An iron cap is mortared over the head of a glass disc, and its rim must never touch the glass. Measured from the glass, the rim's underside stands 0.8 mm up at 30.5 mm radius and 0.9 mm up at 34 mm, then flares outward to a rounded bead 83 mm across at 9.5 mm height. Wet mortar fills the space inside 30.5 mm radius during assembly, when the cap is upside down and the disc is vibrated down onto it. We need 500,000 a year of a soft separator that stays on the rim during this, takes up heat movement, and lasts outdoors in rain and frost.

A soft layer that follows the rim can be formed from sheet. I choose 1 mm polyester felt, shaped hot over a copy of the rim, trimmed, and then sealed so that it takes up no water.

The gap is 0.8 to 0.9 mm, so 1 mm felt is pinched by up to 0.2 mm and closes it. The inner edge starts at 31 mm radius, 0.5 mm back from the lip, which keeps it out of the mortar space.

A flat ring would have to be centred by hand on each cap. This one continues up the flare to 11 mm height, just past the widest line of the bead, so its cup shape centres it. Glue holds it while the cap is upside down.

CAD program (CadQuery, mm):

```python
"""Rim cushion."""

import cadquery as cq

CUSHION_T, CUSHION_IN, CUSHION_Z = 1, 31, 11
CAP_Z, FOOT_R, BEAD_R, BEAD_Z = 0.8, 35.5, 42.5, 9.5
BELL_FOOT = (38, 15)
LIP_R = 30.5
# The rim of the bell, up to its foot
BELL = [(LIP_R, CAP_Z), (FOOT_R, CUSHION_T), (BEAD_R, BEAD_Z), BELL_FOOT, (LIP_R, BELL_FOOT[1])]

bell = (
    cq.Sketch()
    .polygon([*BELL, BELL[0]])
    .vertices(cq.selectors.NearestToPointSelector((FOOT_R, CUSHION_T, 0)))
    .fillet(3)
    .reset()
    .vertices(cq.selectors.NearestToPointSelector((BEAD_R, BEAD_Z, 0)))
    .fillet(4)
    .reset()
)
padded = bell.copy().wires().offset(CUSHION_T).reset()

inside = cq.Workplane("XZ").placeSketch(bell).revolve(360, (0, 0, 0), (0, 1, 0))
band = (
    cq.Workplane("XZ")
    .moveTo(CUSHION_IN, -CUSHION_Z)
    .rect(BEAD_R, 2 * CUSHION_Z, centered=False)
    .revolve(360, (0, 0, 0), (0, 1, 0))
)
cushion = (
    cq.Workplane("XZ")
    .placeSketch(padded)
    .revolve(360, (0, 0, 0), (0, 1, 0))
    .cut(inside)
    .intersect(band)
)

result = cushion
```
